Gripper jaws swing on shoulder screws that pass through fixed steel plates. A bush in each plate has to keep steel from rubbing on steel.

- Plate: 20 mm thick, with a reamed bore of 25 mm.
- Screw shoulder: 19.95 mm in diameter. It ends 4 mm past the plate's outer face.
- The jaw's side face runs 6 mm from the plate's inner face and may touch when the roller pushes endways. About 1 mm of play is wanted.
- Load 2.5 kN across the axis; swing 16 degrees, back and forth.
- The bush must stay put without screws or glue.
- Air with textile lint; greasing will be rare.

Sixteen are needed a year.

Slow swinging under load with little grease calls for phosphor bronze, and sixteen pieces are quickly turned from bar.

A press fit holds the bush. Its outside is 25.07 mm in a 25 mm bore. Pressing closes the inside by about the same 0.07 mm, so I bore it to 20.1 mm. It ends near 20.03 mm and leaves some 0.08 mm round the shoulder.

A flange, 36 mm in diameter and 5 mm thick, sits on the plate's inner face. It takes the rubbing of the jaw and leaves 1 mm of the 6 mm gap as play. The sleeve is 20 mm long, flush with the plate's outer face.

The flange lies outside the plate, so its bore stays near 20.1 mm and the shoulder bears on the sleeve alone, 19.5 mm long without its chamfer: 2,500 / (20 × 19.5) = 6.4 MPa, light for bronze. Chamfers of 0.5 mm at the sleeve's end ease it into the plate and the screw into the bush.

CAD program (CadQuery, mm):

```python
"""Pivot bush."""

import cadquery as cq

FLANGE_T = 20
EDGE = 0.5
HEAD_SIDE = (380, 240, FLANGE_T)  # the steel plate; only its thickness, the last value, is used here
BUSH_BORE, BUSH_D, BUSH_FLANGE, BUSH_FLANGE_T, BUSH_GRIP = 20.1, 25, 36, 5, 0.07  # pressing in closes the bore by the grip

flange = cq.Workplane("XY").circle(BUSH_FLANGE / 2).extrude(-BUSH_FLANGE_T)

result = (
    cq.Workplane("XY")
    .circle((BUSH_D + BUSH_GRIP) / 2)
    .extrude(HEAD_SIDE[-1])
    .faces(">Z")
    .edges()
    .chamfer(EDGE)
    .union(flange)
    .faces(">Z")
    .workplane(origin=(0, 0, 0))
    .hole(BUSH_BORE)
    .faces(">Z")
    .edges(cq.selectors.RadiusNthSelector(0))
    .chamfer(EDGE)
)
```
